Status lamps sit on a circuit board deep inside a small cleaning robot, and the owner has to see them from above. Carry their light to the lid.
- Lid: black, flat on top; a round hole of 3.1 mm runs 6 mm down from the surface, through a boss 5.6 mm across.
- Board: its upper face is 16.4 mm below the lid's surface, with the lamps centred under the hole. Leave at least 1.5 mm above the board for them.
- It goes in from inside the lid, before the lid is fitted, and may not fall out or be pushed in by a finger.
- Wet cloths wipe over the lid, so the hole must end up closed.
- 100,000 a year.

A clear rod does this without wires or a second board. It is 14.5 mm long: one end is flush with the lid, the other 1.9 mm above the board.

The upper 6 mm are 3 mm across and fill the 3.1 mm hole, with a small chamfer at the top. Below, a collar of 4.8 mm stops against the end of the boss and sets the height. Glue at the collar holds the rod against a finger and closes the hole to water. The part under the collar is 3.6 mm across.

I choose polycarbonate, because it is clear and tough enough to be knocked in a parcel.

Both ends must stay clean to pass light. The rod therefore lies lengthwise in the mould's parting, and the gate is at the collar's edge, so neither a gate mark nor an ejector touches an end face. The parting line does cross both ends: the mould must close there without flash, so that only a hairline is left, which takes next to no light.

The part in CadQuery (millimetres):

```python
"""Light pipe, upright as fitted, with its axis on Z. Z counts up from the ground under the robot: the lid's surface is at HEIGHT."""

import cadquery as cq

HEIGHT = 65
PIPE_D = 3
PIPE_Z = 50.5
PIPE_COLLAR = 59

r = PIPE_D / 2
pipe = (
    cq.Workplane("XZ")
    .polyline([
        (0, PIPE_Z),
        (r + 0.3, PIPE_Z),
        (r + 0.3, PIPE_COLLAR - 1.2),
        (r + 0.9, PIPE_COLLAR - 1.2),
        (r + 0.9, PIPE_COLLAR),
        (r, PIPE_COLLAR),
        (r, HEIGHT - 0.3),
        (r - 0.3, HEIGHT),
        (0, HEIGHT),
    ])
    .close()
    .revolve(360, (0, 0), (0, 1))
)

result = pipe
```
